Each shoe of a toy robot hides a small drive, and this is the lower half of its housing. The datum is the centre of the wheel, x along its axle, y to the rear. The lid meets the tray at axle height, with 2.6 mm screws from above at (−16.5, −8) and (16.5, 41.8). The 2.5 mm axle runs from x −11 to 23.3. Gear pins of 1.5 × 14 mm lie at y 12.25 and 24.5, and a 25 × 20.1 × 15.1 mm motor at y 34.5, its front at x 8.3. The gears fill x 11.2 to 21.4 and reach 10.3 mm down. The tyred wheel is 30.8 mm across and 16 mm wide. The floor lies 15 mm below the axle, the shoe's sole about 8; it is open from y −14.1 to 44.2. The axle gives up to 54 mN·m. 120,000 a year.

All shafts lie at the height of the split, so they can be laid in from above and shut in by the lid. That suits a straight-opening ABS moulding with 1.5 mm walls. Ribs across the tray carry half-round saddles: 2.6 mm for the turning axle, 1.54 mm for the fixed gear pins, and seats for the motor's two bearing bosses. One mould core forms them all, which keeps the gear centres true.

The gears need 10.3 mm of depth and the floor allows 15. The belly is 12.3 mm deep, which leaves 0.5 mm under the gears and 2.7 mm over the floor. Both ends step up to 7.4 mm and lie over the edges of the sole's opening, so the box can't drop out.

The wheel has a window 16.6 mm wide in the belly, with 1.2 mm round the tyre. A rib between wheel and gears keeps dirt out of the teeth; toward the motor the housing is open. Two bosses take the lid's screws.

CAD program (build123d, mm):

```python
"""Gearbox tray."""

import cmath
import functools
import math
from itertools import accumulate
from build123d import *

WALL = 2.0
DRAFT = 1.0
LINE_WIDTH = 0.7
PIN_DRAFT, POST_DRAFT = 0.6, 0.9  # of bores and ribs; of bosses and wells
PILOT_D = 2.05
PILOT_DEEP = 18
SCREW_HOLE_D = 2.9
BOSS_D, WELL_D, TUBE_D, WELL_FLOOR = 5.4, 5.4, 8.0, 2.0
SPIGOT, SPIGOT_PLAY, LEAD_IN = 1.2, 0.1, 0.3  # each screw's tube reaches so far over its boss, and locates the two halves
LIP, LIP_IN, LIP_WIDE, LIP_PLAY = 1.2, 1.03, 0.92, 0.08  # the stepped lip in a seam: height, depth under the skin, width, clearance
PIN_PLAY = 0.1
WHEEL_D = 30
RIM_D = 26
AXLE_D = 2.5
AXLE_X = (-11, 23.3)
TYRE_STRETCH, TYRE_GAP = 0.9, 1.2
TYRE_ROOM = math.sqrt(WHEEL_D ** 2 + RIM_D ** 2 - (RIM_D - TYRE_STRETCH) ** 2) / 2 + TYRE_GAP  # radius of the housing: the tyre grows to 30.8 on its rim
GEAR_MODULE = 0.5
STAGES = [(10, 30), (9, 40), (9, 40)]  # from the motor to the wheel: 59 to 1
SECOND_Y, FIRST_Y, MOTOR_Y = accumulate(GEAR_MODULE * sum(stage) / 2 for stage in STAGES[::-1])
GEAR_PIN_D, GEAR_PIN_L = 1.5, 14
BOX_WALL, BOX_X, BOX_Y, BOX_DEEP, BOX_LEDGE = 1.5, 24.3, (-18.2, 47.5), 12.3, 7.4
BOX_RIBS = (8.3, 10.9, 21.7)
BOX_SCREWS = [(-16.5, -8), (16.5, 41.8)]
DC_MOTOR_D = 20.1
DC_MOTOR_FLATS = 15.1
DC_MOTOR_BODY = 25
DC_MOTOR_BOSS = 6.1


def tan(degrees):
    return math.tan(math.radians(degrees))


def pair(spot):
    return spot.real, spot.imag


def rect(u0, u1, v0, v1, r=0.0):
    return [(u0, v0, r), (u1, v0, r), (u1, v1, r), (u0, v1, r)]


def pad(u, v, wide, high, r=0.0):
    return rect(u - wide / 2, u + wide / 2, v - high / 2, v + high / 2, r)


def stations(rows, inward, inset, step):
    """Evenly spaced rows on smooth curves through the given ones, moved in by inset. inward: the sign that shrinks each size."""
    sizes = range(1, len(inward) + 1)
    gap = lambda a, b: math.hypot(b[0] - a[0], max(abs(b[i] - a[i]) for i in sizes))
    spans = [gap(a, b) for a, b in zip(rows, rows[1:])]
    rates = [[(q - p) / h for p, q in zip(a, b)] for a, b, h in zip(rows, rows[1:], spans)]
    slopes = [rates[0], *([2 * p * q / (p + q) if p * q > 0 else 0 for p, q in zip(a, b)] for a, b in zip(rates, rates[1:])), rates[-1]]
    fine = [[(1 + 2 * t) * (1 - t) ** 2 * a + t * (1 - t) ** 2 * h * p + t * t * (3 - 2 * t) * b + t * t * (t - 1) * h * q
             for a, b, p, q in zip(rows[k], rows[k + 1], slopes[k], slopes[k + 1])]
            for k, h in enumerate(spans) for t in (j / math.ceil(4 * h) for j in range(math.ceil(4 * h)))] + [list(rows[-1])]
    if inset:
        def moved(at):
            near = [(r, math.sqrt(inset ** 2 - (r[0] - at) ** 2)) for r in fine if abs(r[0] - at) < abs(inset)]
            way = math.copysign(1, inset)
            return [at, *(way * s * max(way * s * r[i] + reach for r, reach in near) for i, s in zip(sizes, inward)),
                    *min(fine, key=lambda r: abs(r[0] - at))[len(inward) + 1:]]
        first, last = rows[0][0] + inset * (1 if inset > 0 else 0.5), rows[-1][0] - inset * (1 if inset > 0 else 0.5)
        fine = [moved(first + (last - first) * (1 - math.cos(math.pi * k / 160)) / 2) for k in range(161)]
    run = [0, *accumulate(gap(a, b) for a, b in zip(fine, fine[1:]))]
    count, out = min(max(round(run[-1] / step), 5), 30), []
    for j in range(count + 1):
        s = run[-1] * j / count
        k = max(i for i in range(len(run) - 1) if run[i] <= s + 1e-9)
        out.append([a + (b - a) * (s - run[k]) / (run[k + 1] - run[k]) for a, b in zip(fine[k], fine[k + 1])])
    return out


def fullness(n):
    """Length of a quarter curve's handles: n = 2 gives an ellipse, n = 5 a square with round corners."""
    return (0.5 ** (1 / n) - 0.5) / 0.375


class Side:
    """One side of a parting plane: u and v lie in the plane, w rises along the pull of the mould."""

    def __init__(self, plane, sign):
        self.plane, self.sign, self.pull = plane, sign, plane.z_dir * sign

    def at(self, u, v, w=0.0):
        return self.plane.origin + self.plane.x_dir * u + self.plane.y_dir * v + self.pull * w

    def outline(self, points, w, inset=0.0):
        """A polygon (u, v, corner radius) at height w, moved in by inset."""
        spots = [complex(*p[:2]) for p in points]
        hand = math.copysign(1, sum((a.conjugate() * b).imag for a, b in zip(spots, spots[1:] + spots[:1])))
        corners = []
        for k, p in enumerate(spots):
            a, b = p - spots[k - 1], spots[(k + 1) % len(spots)] - p
            a, b = a / abs(a), b / abs(b)
            bend = cmath.phase(b / a)
            tip = p + 1j * hand * (a + b) / abs(a + b) * inset / math.cos(bend / 2)
            r = points[k][2] if len(points[k]) > 2 else 0
            r = max(r - inset * hand * math.copysign(1, bend), 0.1) if r else 0
            leg = r * math.tan(abs(bend) / 2)
            corners.append([self.at(*pair(q), w) for q in (tip - a * leg, tip + (b - a) / abs(b - a) * r * (1 / math.cos(bend / 2) - 1), tip + b * leg)])
        edges = []
        for (a, m, b), after in zip(corners, corners[1:] + corners[:1]):
            if (a - b).length > 1e-6:
                edges.append(Edge.make_three_point_arc(a, m, b))
            edges.append(Edge.make_line(b, after[0]))
        return Wire(edges)

    def prism(self, points, w0, w1, draft=DRAFT, inset=0.0):
        """A drafted extrusion: the outline holds at w0 and shrinks toward w1 (it grows, with a negative draft)."""
        if not draft:
            return Solid.extrude(Face(self.outline(points, w0, inset)), self.pull * (w1 - w0))
        return self.stack(points, [(w0, inset), (w1, inset + tan(draft) * abs(w1 - w0))])

    def stack(self, points, levels):
        """One outline at several heights (w, inset), joined by straight faces."""
        return Solid.make_loft([self.outline(points, w, inset) for w, inset in levels], ruled=True)

    def post(self, spot, d, w0, w1, draft=PIN_DRAFT):
        """A round post: d holds at w0."""
        base = Plane(self.at(*spot[:2], w0), self.plane.x_dir * 0.6 + self.plane.y_dir * 0.8, self.pull * math.copysign(1, w1 - w0))
        if not draft:
            return Solid.make_cylinder(d / 2, abs(w1 - w0), base)
        return Solid.make_cone(d / 2, d / 2 - tan(draft) * abs(w1 - w0), abs(w1 - w0), base)

    def barrel(self, a, b, d):
        """A cylinder from a to b whose axis lies in the parting plane."""
        way = self.at(*b) - self.at(*a)
        return Solid.make_cylinder(d / 2, way.length, Plane(self.at(*a), -self.pull, way))

    def band(self, points, wide=LINE_WIDTH, w0=-3.0, w1=60.0, aside=0.0, short=0.0):
        """A narrow wall along a smooth curve through the points, to cut a panel line with; it may lie aside to the left, and stop short of both ends."""
        spots = [complex(*p) for p in points]
        if len(spots) == 2:
            side = 0.5j * wide * (spots[1] - spots[0]) / abs(spots[1] - spots[0])
            return self.prism([pair(p) for p in (spots[0] - side, spots[1] - side, spots[1] + side, spots[0] + side)], w0, w1, -PIN_DRAFT)
        curve = Edge.make_spline([self.at(*p, w0) for p in points])
        count, start = 3 * len(points), short / curve.length
        steps = [start + (1 - 2 * start) * k / count for k in range(count + 1)]
        rails = [[curve @ t + self.plane.z_dir.cross(curve % t) * (aside + side * wide / 2) for t in steps] for side in (1, -1)]
        ends = [Edge.make_line(rails[0][k], rails[1][k]) for k in (0, -1)]
        return Solid.extrude(Face(Wire([*map(Edge.make_spline, rails), *ends])), self.pull * (w1 - w0))

    def lips(self, runs):
        """Lips that stand past the parting, along runs of the skin's outline that go anticlockwise."""
        return [self.band(run, LIP_WIDE, -LIP, 0.5, LIP_IN + LIP_WIDE / 2, 0.5) for run in runs]

    def rebates(self, runs):
        """The steps in the other half that take them."""
        return [self.band(run, WALL - 0.5, -0.5, LIP + 0.15, LIP_IN - LIP_PLAY + (WALL - 0.5) / 2) for run in runs]

    def limb(self, rows, inset=0.0, step=6.0, sunk=0.0):
        """Half of a sculpted body along v, through rows (v, u0, u1, height, n at u0, n at u1); it reaches a little past the parting."""
        rows, wires, low = stations(rows, (1, -1, -1), inset, step), [], -1.0 - sunk - 0.5 * abs(inset) - 0.1 * (inset > 0)
        for j, (v, u0, u1, high, n0, n1) in enumerate(rows):
            a, b = rows[max(j - 1, 0)], rows[min(j + 1, len(rows) - 1)]
            lean = tan(DRAFT) * min(math.hypot(1, max(abs(b[1] - a[1]), abs(b[2] - a[2])) / (b[0] - a[0])), 3)
            flanks = []
            for u, k, way in ((u0, fullness(n0), 1), (u1, fullness(n1), -1)):
                top = low + k * (high - low)
                shoulder = u + way * lean * top
                flanks.append([(u + way * lean * low, low), (shoulder, top), (shoulder + (1 - k) * ((u0 + u1) / 2 - shoulder), high)])
            slant = tan(DRAFT) * (1 - 2 * j / (len(rows) - 1))  # draft on the two end faces
            poles = [self.at(u, v + slant * w, w) for u, w in flanks[0] + flanks[1][::-1]]
            wires.append(Wire([Edge.make_bspline(poles, [0, 0, 0, 0, 1, 1, 2, 2, 2, 2], 3), Edge.make_line(poles[-1], poles[0])]))
        return Solid.make_loft(wires)

    def cup(self, rows, inset=0.0, step=4.0):
        """A sculpted body along the pull, through rows (w, u0, u1, v0, v1, n)."""
        wires = []
        for w, u0, u1, v0, v1, n in stations(rows, (1, -1, 1, -1), inset, step):
            u, v, a, b, k = (u0 + u1) / 2, (v0 + v1) / 2, (u1 - u0) / 2, (v1 - v0) / 2, fullness(n)
            arch = [(1, 0), (1, k), (k, 1), (-k, 1), (-1, k), (-1, 0)]
            wires.append(Wire([Edge.make_bspline([self.at(u + s * a * p, v + s * b * q, w) for p, q in arch], [0, 0, 0, 0, 1, 1, 2, 2, 2, 2], 3) for s in (1, -1)]))
        return Solid.make_loft(wires)

    def below(self, w=0.0):
        """All that lies under the height w."""
        return self.prism(rect(-500, 500, -500, 500), w, w - 200, 0)

    def boss(self, spot, meet=0.0, top=45.0, d=PILOT_D):
        """A boss that a tapping screw cuts into, from the height meet up."""
        return self.post(spot, BOSS_D, meet, top, -POST_DRAFT).cut(self.pilot(spot, meet, d=d))

    def pilot(self, spot, meet=0.0, deep=PILOT_DEEP, d=PILOT_D):
        """The hole that a tapping screw cuts into."""
        return self.post(spot, d, meet - 0.01, meet + deep)

    def socket(self, spot, d, meet, end, top=45.0, ribs=()):
        """A boss that takes the end of a steel pin, which stops on a shoulder at the height end."""
        boss = union(self.post(spot, d + 2.8, meet, top, -POST_DRAFT), *ribs)
        return boss.cut(self.post(spot, d + 0.05, end + 0.1, meet - 1, -PIN_DRAFT), self.lead_in(spot, d + 0.05, meet, 1, 0.45), self.post(spot, max(d - 0.7, 1.7), meet, top + 1))

    def lead_in(self, spot, d, w, into, deep=LEAD_IN):
        """The chamfer of a bore that opens at the height w and runs up (into = 1) or down (-1) from there."""
        return self.post(spot, d, w + into * deep, w - into * 0.1, -45)

    def pivot(self, spot, meet=0.0):
        """A boss that a joint turns on: as thick as a screw's tube, but for the end that enters that tube."""
        return self.post(spot, TUBE_D, meet + SPIGOT + 0.1, 45, -POST_DRAFT).fuse(self.post(spot, BOSS_D, meet, meet + SPIGOT + 1, -POST_DRAFT))

    def cross(self, spot, wide, w0):
        """Four short ribs round a post, as its thrust shoulder."""
        return [self.rib(pad(*spot, wide, 1.2), w0), self.rib(pad(*spot, 1.2, wide), w0)]

    def seat(self, spot, w):
        """Where a screw lies whose head bears at the height w."""
        return Location(Plane(self.at(*spot[:2], w), self.plane.x_dir, self.pull))

    def tube(self, spot, meet=0.0, top=45.0, spigot=SPIGOT):
        """The boss round a screw's well; its end reaches past the height meet, over the boss that it is screwed to."""
        return self.post(spot, TUBE_D, meet - spigot, top, -POST_DRAFT)

    def stubs(self, spots, reach):
        """The ends of tubes that reach past the parting into the other half."""
        return [self.tube(spot, -reach, 1.0) for spot in spots]

    def well(self, spot, meet=0.0, spigot=SPIGOT):
        """The well that sinks a screw's head, its hole, and the counterbore that takes the boss."""
        d = BOSS_D + SPIGOT_PLAY
        mouth = [self.post(spot, d, meet, meet - spigot - 0.05, -POST_DRAFT), self.lead_in(spot, d, meet - spigot, 1)] if spigot else []
        return self.post(spot, WELL_D, meet + WELL_FLOOR, 60, -POST_DRAFT).fuse(self.post(spot, SCREW_HOLE_D, meet - 0.01, meet + WELL_FLOOR + 1, 0), *mouth)

    def rib(self, points, w0=0.0, top=45.0):
        return self.prism(points, w0, top, -PIN_DRAFT)


OUTER = Side(Plane.YZ, 1)
UP, DOWN = Side(Plane.XY, 1), Side(Plane.XY, -1)  # u = x, v = y


def union(first, *others):
    return first.fuse(*others) if others else first


def common(a, b):
    return Compound(list(a.intersect(b).solids()))


def within(form, features):
    """Bosses and ribs, trimmed where they run into the wall."""
    return common(union(*features), form)


def rows_of(side, rows):
    """Rows that give two heights (inner or back, outer or front), for one side."""
    return [(*r[:3], r[3][side.sign > 0], *r[4:]) for r in rows]


def flanks(rows, first=None, second=None):
    """Runs of a sculpted body's seam, each between two heights: down its u0 edge and up its u1 edge."""
    fine = stations(rows_of(OUTER, rows), (1, -1, -1), 0, 1)
    return [[(r[edge], r[0]) for r in fine[::way] if ends[0] <= r[0] <= ends[1]] for edge, way, ends in ((1, -1, first), (2, 1, second)) if ends]


@functools.cache
def box_form(side, inset=0.0):
    """A gearbox half: the tray with its belly and two ledges, or the lid with its hump over the wheel."""
    y0, y1 = BOX_Y
    if side is DOWN:
        profile = [(y0 - 1, 4), (y0 - 1, -BOX_LEDGE), (y0 + 4.4, -BOX_LEDGE), (y0 + 6.5, -BOX_DEEP, 2), (y1 - 7, -BOX_DEEP, 2), (y1 - 3.6, -BOX_LEDGE), (y1 + 1, -BOX_LEDGE), (y1 + 1, 4)]
        profile = [(y + math.copysign(9, y) * (y < y0 or y > y1), *rest) for y, *rest in profile]
        return common(side.prism(rect(-BOX_X, BOX_X, y0, y1, 3), -1 - inset, 20, DRAFT, inset), OUTER.prism(profile, -30, 30, 0, inset))
    lid = side.stack(rect(-BOX_X, BOX_X, y0, y1, 3.5), [(-1 - inset, inset), (BOX_DEEP - 1.6 - 0.4 * inset, inset + 0.2), (BOX_DEEP - inset, 1.8 + 0.4 * inset)])
    hump = common(side.barrel((-15, 0), (15, 0), 2 * (TYRE_ROOM + BOX_WALL - inset)), side.prism(rect(-BOX_RIBS[0] - BOX_WALL - 0.3, BOX_RIBS[1], -30, 30), 2, 25, PIN_DRAFT, inset))
    return lid.fuse(hump)


def motor_room(side):
    """The motor's can, as it lies across the gearbox."""
    return common(side.barrel((BOX_RIBS[0] - DC_MOTOR_BODY, MOTOR_Y), (BOX_RIBS[0] - 0.5, MOTOR_Y), DC_MOTOR_D + 0.1), side.prism(pad(0, MOTOR_Y, 60, 40), -12, DC_MOTOR_FLATS / 2 + 0.05, 0))


def box_half(side):
    near, far, outer = BOX_RIBS
    rear = near - DC_MOTOR_BODY - 0.25
    walls = [rect(near + 0.15, far - 0.1, -20, 50), rect(outer + 0.1, BOX_X + 1, -20, 37), rect(-near - BOX_WALL, -near - 0.15, -20, 20), pad(-6, MOTOR_Y + 2, 1.4, 30), rect(rear - 1.3, rear, MOTOR_Y - 5, MOTOR_Y + 5)]
    walls += [pad(BOX_SCREWS[1][0], BOX_Y[1] - 1.5, 6.6, 3.4)] if side is UP else []  # ties the well to the wall
    pin = (far + outer) / 2
    saddles = [side.barrel((AXLE_X[0], 0), (AXLE_X[1] + 0.1, 0), AXLE_D + PIN_PLAY), *(side.barrel((pin - GEAR_PIN_L / 2 - 0.05, y), (pin + GEAR_PIN_L / 2 + 0.05, y), GEAR_PIN_D + 0.04) for y in (FIRST_Y, SECOND_Y)),
               *(side.barrel((a, MOTOR_Y), (b, MOTOR_Y), DC_MOTOR_BOSS + 0.1) for a, b in ((near - 1, far + 0.2), (rear - 2, rear + 1)))]
    with BuildPart() as half:
        add(box_form(side))
        add(box_form(side, BOX_WALL), mode=Mode.SUBTRACT)
        add(side.below(), mode=Mode.SUBTRACT)
        add(within(box_form(side, BOX_WALL / 2), [*map(side.rib, walls), *(side.boss(p) if side is DOWN else side.tube(p) for p in BOX_SCREWS)]))
        add([motor_room(side), *saddles], mode=Mode.SUBTRACT)
    return half.part


def wheel_window():
    front, back = (math.sqrt(TYRE_ROOM ** 2 - (deep - BOX_WALL) ** 2) for deep in (BOX_LEDGE, BOX_DEEP))
    return DOWN.prism(rect(-BOX_RIBS[0], BOX_RIBS[0], -front, back), 3, BOX_DEEP + 1, PIN_DRAFT)


def meet(p, r, q, s, near):
    """The point r from p and s from q that lies by near."""
    d = abs(q - p)
    along = (r * r - s * s + d * d) / (2 * d)
    return min((p + (q - p) / d * complex(along, way * math.sqrt(r * r - along * along)) for way in (1, -1)), key=lambda z: abs(z - near))


def point(frame, *xyz):
    return (frame * Pos(*xyz)).position


def way(frame, *xyz):
    return point(frame, *xyz) - frame.position


with BuildPart() as tray:
    add(box_half(DOWN))
    add(wheel_window(), mode=Mode.SUBTRACT)

result = tray.part
```
